A clear hinged lid on a relay needs a writable marking surface, and the same part must stop the lid after 95 degrees but before 110, where its hinges come apart. From the lid's front edge and top face, the hinge axis is 0.9 mm back and 3.0 mm down, and the housing's front wall stands flush with the edge when the lid is shut. The 1.2 mm lid has a slot 15 mm long, from 2.7 to 4.0 mm back, with a springy rear side and, at its middle, a catch ledge 3.4 mm wide and 0.6 mm down. Hinge forks stand 0.9 mm proud of the front edge, 9.5 mm right and 4.1 mm left of the slot's middle. The housing has pockets 1.9 mm wide at 6.5 mm right and 7.6 mm left, cut through its front wall from 3.0 to 6.1 mm down. Only fingers load it; 200,000 a year.

The marking surface is a plate 18 x 8.4 x 1.2 mm, moulded in PA6 V0. A tongue 14.8 mm long fills the lid's slot and keeps the plate square. In its middle, a rounded barb 3 mm wide pushes the slot's springy side back and hooks 0.35 mm under the ledge.

The front lip hangs 0.05 mm clear of the hinge forks. Two short legs on it reach 1.8 mm below the lid's top face. As the lid opens they swing down and in, and their outer corners meet the housing's front wall at about 96 degrees. That lies inside the allowed 95 to 110 degrees, so the lid opens fully but its hinges cannot come apart while the label is on. Two longer, narrower legs swing into the housing's pockets.

The mould is two halves, with one slide for the barb.

The model, in CadQuery:

```python
"""Label plate, placed as on the relay.

The shut lid's front edge is at y = 0, its top face at z = 97.6, and its slot's middle at x = -2.5.
"""

import cadquery as cq

PLAY = 0.1
COVER_Z = 96.4
COVER_T = 1.2
LABEL_X = -2.5
LABEL_Y = 3.9
LABEL_LEGS = (4, -10.1)

front, back, top = LABEL_Y - 1.2, LABEL_Y, COVER_Z + COVER_T
ledge = top - 0.7

label_hook = (
    cq.Workplane("YZ", origin=(LABEL_X, 0, 0))
    .polyline([
        (front, top),
        (back, top),
        (back, ledge),
        (back + 0.45, ledge),
        (back + 0.45, COVER_Z),
        (front, COVER_Z),
    ])
    .close()
    .extrude(1.5, both=True)
    .edges("|X").edges(">Y").edges("<Z")
    .fillet(0.4)
)

z = COVER_Z + COVER_T
plate = (
    cq.Workplane("XY", origin=(LABEL_X, -1.9, z))
    .box(18, 8.4, 1.2, centered=(True, False, False))
    .edges("|Z")
    .fillet(0.3)
)
rib = (
    cq.Workplane("XY", origin=(LABEL_X, -1.9, z))
    .rect(17.4, 0.95, centered=(True, False))
    .extrude(-0.7)
)
legs = (
    cq.Workplane("XY", origin=(0, -1.9, z - 0.7))
    .pushPoints([(x, 0) for x in LABEL_LEGS])
    .rect(1.6, 0.95, centered=(True, False))
    .extrude(94.2 - (z - 0.7))
)
tabs = (
    cq.Workplane("XY", origin=(0, -1.9, z - 0.7))
    .pushPoints([(x, 0) for x in (2.2, -6.4)])
    .rect(2, 0.95, centered=(True, False))
    .extrude(95.8 - (z - 0.7))
)

# tongue; the barb is label_hook
tongue = (
    cq.Workplane("XY", origin=(LABEL_X, front, z))
    .rect(14.8, 1.2, centered=(True, False))
    .extrude(COVER_Z + PLAY - z)
)

label = plate.union(rib).union(legs).union(tabs).union(tongue).union(label_hook)

result = label
```
